- Bottom plate of a small eight-legged robot's body. It joins eight servos that lie flat, tails inward, and another plate closes them from above.
- Datum: body centre, at the level of the servos' undersides; y runs lengthwise, z up.
- Swing axes: (±13.2, ±82), tails pointing along y to the middle, and (±39, ±30.5), tails pointing along x to the middle.
- Each case is 25 mm wide and ends 38.5 mm behind its axis. Its two tail corners are stepped back 6 × 6 mm, 2.5 mm deep.
- M2 threads, 5 mm deep: x ±13.2 at y ±57 ± 8.35, and x ±14 at y ±30.5 ± 8.35. Screws are M2 × 6.
- Each servo reacts up to 1.4 N m about its axis; this plate takes half.
- Legs turn within 12 mm of every swing axis; keep out.
- Without power the robot lands on its hips, 8 mm below the datum. Nothing here may reach that low.
- Indoors, dry. One a year.

The plate must place eight servos exactly and hold them while the body is still open. I print it flat in carbon-fibre-filled PLA: one a year pays for no tooling, and the locating keys come with the plate.

It measures 53 × 139 × 4 mm, which keeps its edges 12.5 mm from the swing axes. Two keys per servo, 2.2 mm high, stand in the stepped tail corners with 0.15 mm play. They stop the case and set its angle before the screws go in. Their tips are bevelled to guide it.

The sixteen screw heads sit in 2.05 mm counterbores from below, so none stands proud, and 1.95 mm of plate remains under each. Half of 1.4 N m on two screws 8.35 mm from the pattern's centre is 42 N each, or 42 / (2 × 1.95) = 11 MPa on the plate. The underside stays 4 mm above the landing level. A 36 × 24 mm window opens the middle, where no servo is screwed.

The part in CadQuery (millimetres):

```python
"""Lower frame."""

import cadquery as cq

SERVO_LENGTH = 51
SERVO_WIDTH = 25
SERVO_HEIGHT = 38.3
SERVO_NOSE = SERVO_WIDTH / 2
SERVO_TAIL = SERVO_LENGTH - SERVO_NOSE
SERVO_FACE = SERVO_HEIGHT / 2
TAIL_PATTERN = 25
PATTERN_R = 8.35  # Lynxmotion SES pattern: four holes on a 16.7 circle
CORNER_STEP = 6
SCREW_CLEAR = 2.4
SCREW_BORE = 4.4
KEY_PLAY, KEY_WIDTH, KEY_HEIGHT, KEY_LEAD = 0.15, 3.5, 2.2, 1.2
CASE_SEAT = 21.1
EDGE = 0.5
END_AXIS, SIDE_AXIS = (13.2, 82), (39, 30.5)
FRAME_THICK, FRAME_HALF, FRAME_CORNER = 4, (26.5, 69.5), 4
FRAME_TOP = SERVO_FACE + FRAME_THICK
BAY_WINDOW = (36, 24)
CORNERS = [(-1, -1), (1, -1), (-1, 1), (1, 1)]


def corner_keys(end):
    """Two keys that stand in the lowered corners of a servo's tail, and stop and clock it as it slides in"""
    x, y = SERVO_TAIL - CORNER_STEP + KEY_PLAY, SERVO_NOSE - CORNER_STEP + KEY_PLAY
    return (
        cq.Workplane("XY")
        .polyline([(x + KEY_LEAD, y), (end, y), (end, y + KEY_WIDTH), (x, y + KEY_WIDTH), (x, y + KEY_LEAD)])
        .close()
        .extrude(KEY_HEIGHT)
        .mirror("XZ", union=True)
    )


# x, y and heading of each servo
END_SERVOS = [(i * END_AXIS[0], j * END_AXIS[1], -90 * j) for i, j in CORNERS]
SIDE_SERVOS = [(i * SIDE_AXIS[0], j * SIDE_AXIS[1], 90 + 90 * i) for i, j in CORNERS]
END_TAILS = [(i * END_AXIS[0], j * (END_AXIS[1] - TAIL_PATTERN)) for i, j in CORNERS]
SIDE_TAILS = [(i * (SIDE_AXIS[0] - TAIL_PATTERN), j * SIDE_AXIS[1]) for i, j in CORNERS]
FRAME_SCREWS = [(x, y + k * PATTERN_R) for x, y in END_TAILS + SIDE_TAILS for k in (-1, 1)]


def make_lower_frame():
    """The plate under the eight swing servos, its inner face at z = 0"""
    frame = (
        cq.Workplane("XY")
        .rect(2 * FRAME_HALF[0], 2 * FRAME_HALF[1])
        .rect(*BAY_WINDOW)
        .extrude(-FRAME_THICK)
        .edges("|Z")
        .fillet(FRAME_CORNER)
    )
    keys = corner_keys(SIDE_AXIS[0])
    for x, y, heading in END_SERVOS + SIDE_SERVOS:
        frame = frame.union(keys.rotate((0, 0, 0), (0, 0, 1), heading).translate((x, y, 0)))
    return (
        frame.faces(">Z")
        .edges()
        .chamfer(EDGE)
        .faces("<Z")
        .workplane(origin=(0, 0, 0))
        .pushPoints(FRAME_SCREWS)
        .cboreHole(SCREW_CLEAR, SCREW_BORE, FRAME_TOP - CASE_SEAT)
    )


result = make_lower_frame()
```
